In a robot's shoulder, a reducer turns a crank that lies between the two legs of the lower arm. A piece is needed that passes through one leg, joins the two and carries that leg's bearing.

Distances are from the crank's face, outward along the shoulder axis.
- Crank: 100 mm H7 bore; 16 M16 threads and two opposite 20 mm dowel holes, equally spaced as 18 places on a 152 mm circle
- Bearing: 260 × 320 × 28 mm, from 77 to 105 mm
- Leg: 302 mm bore from 60 to 76 mm
- Reducer's face at 115 mm: pilot 180 mm across and 6 mm long; 15 M16 bolts arrive through it on a 220 mm circle, in three groups of five, 18° from bolt to bolt and 120° from group to group, with a 12 mm dowel on the same circle midway between two groups
- Peak torque 17,500 N m; radial load up to 101 kN, 75 mm inside the crank's face
- 150 a year

Torque goes in on a 220 mm circle and out on a 152 mm one, so the hub is a stepped drum: 200 mm across at the crank, 260 under the bearing, and a 280 mm lip that stops the bearing at 105 mm.

The crank's screws must go in from the reducer's side. Their heads therefore sit in a recess 180 mm across and 30 mm deep, which also centres the reducer's pilot. The heads take 16 mm and the pilot 6, leaving 8 mm between them. Below lies an 85 mm web.

At about 110 kN of preload each, the 16 screws hold 20 kN m by friction, but less while the full radial load acts too. If they slip, each dowel takes 17,500 / 0.152 = 115 kN, pressing its hole with 192 MPa over 30 mm. Bending at the 200 mm section is only about 20 MPa.

C45 is strong enough. I turn it from bar, with the crank's pilot and the bearing's seat in one chucking so that they run true.

The model, in CadQuery:

```python
"""Crank hub."""

import math
import cadquery as cq


def polar(radius, angle):
    return radius * math.cos(math.radians(angle)), radius * math.sin(math.radians(angle))


WIDE_PLAY = 0.12
PRESS = 0.03
PITCH = {3: 0.5, 4: 0.7, 5: 0.8, 6: 1, 8: 1.25, 10: 1.5, 12: 1.75, 16: 2, 20: 2.5}
TAP_DRILL = {3: 2.5, 4: 3.3, 5: 4.2, 6: 5, 8: 6.8, 10: 8.5, 12: 10.2, 16: 14, 20: 17.5}
CLEARANCE = {3: 3.4, 4: 4.5, 5: 5.5, 6: 6.6, 8: 9, 10: 11, 12: 13.5, 16: 17.5, 20: 22}
SHEAR_DOWEL = (20, 60)
OUTPUT_Y = 190
OUTPUT_PILOT = 180
OUTPUT_CIRCLE = 220
OUTPUT_SCREWS = 15
LEG_BEARING, LEG_BEARING_Y = (260, 320, 28), 152  # 61852
CRANK_FACE, CRANK_PILOT, CRANK_CIRCLE, CRANK_PLACES, HUB_WEB = 75, 100, 152, 18, 85  # sixteen screws, and two dowels that bear the drive's peak by themselves
PILOT_LENGTH = 6
DOWEL = (12, 30)
DOWEL_SUNK = 20
EDGE = 1.0  # chamfer of the turned corners


def spun(points):
    """A solid turned about the z axis through (diameter, z) points."""
    return cq.Workplane("XZ").polyline([(d / 2, z) for d, z in points]).close().revolve(360, (0, 0), (0, 1))


def drilling(d, depth, size, wide, point=0.3):
    """A blind hole's tool, down from z = 0: size as far as wide, then the drill's d; threads are plain at their major diameter."""
    return spun([(0, 1), (size, 1), (size, -wide), (d, -wide), (d, -depth), (0, -depth - point * d)])


HUB_LENGTH = OUTPUT_Y - CRANK_FACE
PILOT = CRANK_PILOT - WIDE_PLAY
SEAT = LEG_BEARING[0] + PRESS
SEAT_END = LEG_BEARING_Y + LEG_BEARING[2] - CRANK_FACE

hub = spun([
    # outside
    (PILOT - 2 * EDGE, -PILOT_LENGTH), (PILOT, -PILOT_LENGTH + EDGE), (PILOT, 0),
    (200 - 2 * EDGE, 0), (200, EDGE), (200, 55),
    (SEAT - 2 * EDGE, 55), (SEAT, 55 + EDGE), (SEAT, SEAT_END),
    (280 - 2 * EDGE, SEAT_END), (280, SEAT_END + EDGE), (280, HUB_LENGTH - EDGE), (280 - 2 * EDGE, HUB_LENGTH),
    # inside
    (OUTPUT_PILOT + 2 * EDGE, HUB_LENGTH), (OUTPUT_PILOT, HUB_LENGTH - EDGE), (OUTPUT_PILOT, HUB_WEB),
    (70 + 2 * EDGE, HUB_WEB), (70, HUB_WEB - EDGE), (70, -PILOT_LENGTH + EDGE), (70 + 2 * EDGE, -PILOT_LENGTH),
])

# The screws' places, then the two dowels'.
spots = [polar(CRANK_CIRCLE / 2, k * 360 / CRANK_PLACES) for k in range(CRANK_PLACES)]
HUB_SCREWS = [spot for k, spot in enumerate(spots) if k % (CRANK_PLACES // 2)]
HUB_DOWELS = spots[::CRANK_PLACES // 2]
hub = hub.cut(cq.Workplane("XY").pushPoints(HUB_SCREWS).circle(CLEARANCE[16] / 2).extrude(HUB_WEB))
hub = hub.cut(cq.Workplane("XY").pushPoints(HUB_DOWELS).circle(SHEAR_DOWEL[0] / 2).extrude(HUB_WEB))

# Three groups of screws between the three crankshafts of a shoulder reducer.
output_holes = [polar(OUTPUT_CIRCLE / 2, 120 * group + 18 * (k - 2)) for group in range(3) for k in range(OUTPUT_SCREWS // 3)]
tapped = drilling(TAP_DRILL[16], 38 + math.ceil(3 * PITCH[16]), 16, 38)
for x, y in output_holes:
    hub = hub.cut(tapped.translate((x, y, HUB_LENGTH)))

reamed = drilling(DOWEL[0] - 0.3, DOWEL_SUNK + 2.5, DOWEL[0] - PRESS, DOWEL_SUNK + 2)
hub = hub.cut(reamed.translate((-OUTPUT_CIRCLE / 2, 0, HUB_LENGTH)))

result = hub
```
